The switchgear of a driverless cart is wired on the bench and then slid through a hatch, 400 mm wide, as one unit. Design the plate that carries it.

It rides on two steel skids 570 mm long, 20 wide and 10 high, 290 mm apart between centres. Each has an M6 thread 12 mm from its hatch end. At the far end two sloping catches, 50 mm wide and in line with the skids, press the plate's edge down. Their height varies, so the plate may stop 3 mm early or late.

Units and their screw spacings: four motor drivers (164 mm), two contactors (70), bus bar (216), precharge module (72), two fuse blocks (100), computer (80 × 154, two screws across the diagonal), a rail (226), all M4; one circuit board (90 × 150, four M3). Fuses must be reached from the hatch.

Together they weigh 8 kg and, with the wiring, give off about 200 W. Fifty a year.

The plate is a chassis, a heat spreader and a drawer in one. I make it from 6 mm 6061-T6, laser-cut and tapped. It weighs about 3.6 kg, where steel would weigh 10.4, and it leads the drivers' heat along to the skids.

It measures 570 × 380 mm, which passes the hatch with 10 mm at each side. A tongue 238 mm wide at the far end enters the 240 mm between the catches; its chamfered corners steer the plate in, where no hand reaches.

At the hatch end two M6 screws hold it down. Their holes are slots that allow 3 mm either way, so the plate can wedge fully under the catches first.

The fuse blocks have their middles within 140 mm of the hatch end. The contactors and precharge module, which are seldom touched, go to the far end, with bus bar and drivers next to them. Every unit screws into threads in the plate, over eight turns for M4, so no nuts stand out below to catch on the way in.

The part in build123d (millimetres):

```python
"""Electrical plate."""

from functools import cache
from build123d import *

PANEL, PANEL_X, SKID_Y = (570, 380, 6), -297, 145
SKID = (PANEL[0], 20, 10)
PANEL_END = PANEL_X + PANEL[0] / 2
SKID_SCREW_X = 12 - SKID[0] / 2
PANEL_SCREWS, PANEL_SLOT = [(PANEL_X + SKID_SCREW_X, v * SKID_Y) for v in (-1, 1)], 6  # just inside the hatch
CATCH_W = 50
CATCH_PLAY = 1
TONGUE, TONGUE_LEAD = (20, 2 * (SKID_Y - CATCH_PLAY) - CATCH_W), 10  # steers the plate between the catches
CONTROL_FUSE_AT, DRIVE_FUSES_AT = (-505, 125), (-445, 125)  # both at the hatch
PRECHARGE_AT, CONTACTORS_AT = (-50, 80), ((-50, -70), (-50, 10))
BAR_AT = (-120, 0)
DRIVERS_AT = ((-185, -97), (-185, 97), (-245, 97), (-245, -97))
BOARD_AT, COMPUTER_AT = (-345, -95), (-345, 95)
RAIL_AT = (-500, -65)
FEET = {**dict.fromkeys(("Main fuse", "Control fuse", "Drive fuses"), [(0, -50), (0, 50)]), "Precharge module": [(-36, 0), (36, 0)], "Contactor": [(-35, 0), (35, 0)],
        "Bus bar": [(0, -108), (0, 108)], "Servo driver": [(0, -82), (0, 82)], "Computer": [(-40, -77), (40, 77)], "Top hat rail": [(0, -113), (0, 113)], "Standby battery": [(0, -66), (0, 66)]}
BOARD_HOLES = [(u * 45, v * 75) for u in (-1, 1) for v in (-1, 1)]
CLEAR = {3: 3.4, 4: 4.5, 5: 5.5, 6: 6.6, 8: 9, 10: 11, 12: 13.5, 16: 17.5, 20: 21}
ON_PANEL = {"Control fuse": [Pos(CONTROL_FUSE_AT)], "Drive fuses": [Pos(DRIVE_FUSES_AT)], "Precharge module": [Pos(PRECHARGE_AT)],
            "Contactor": [Pos(p) for p in CONTACTORS_AT], "Bus bar": [Pos(BAR_AT)],
            "Servo driver": [Pos(p) * Rot(0, 0, 180 * (p[1] < 0)) for p in DRIVERS_AT], "Computer": [Pos(COMPUTER_AT)], "Top hat rail": [Pos(RAIL_AT)]}
UNIT_SCREWS = {name: [tuple((at * Pos(foot)).position)[:2] for at in places for foot in FEET[name]] for name, places in ON_PANEL.items()}
UNIT_HOLES = [hole for holes in UNIT_SCREWS.values() for hole in holes]
BOARD_POSTS = [(BOARD_AT[0] + x, BOARD_AT[1] + y) for x, y in BOARD_HOLES]


@cache
def make_electrical_plate():
    """Carries the switchgear and spreads the drivers' heat. x and y start from the cart's middle, so the hatch end is at x = -582; the underside is z = 0."""
    with BuildPart() as plate:
        with BuildSketch() as outline:
            with Locations((PANEL_X, 0)):
                RectangleRounded(*PANEL[:2], 10)
            with Locations((PANEL_END, 0)):
                Rectangle(*TONGUE, align=(Align.MIN, Align.CENTER))
            chamfer(outline.vertices().group_by(Axis.X)[-1], TONGUE_LEAD)
            with Locations(*PANEL_SCREWS):
                SlotCenterToCenter(PANEL_SLOT, CLEAR[6], mode=Mode.SUBTRACT)
            for holes, d in ((UNIT_HOLES, 4), (BOARD_POSTS, 3)):
                with Locations(*holes):
                    Circle(d / 2, mode=Mode.SUBTRACT)
        extrude(amount=PANEL[2])
    return plate.part


result = make_electrical_plate()
```
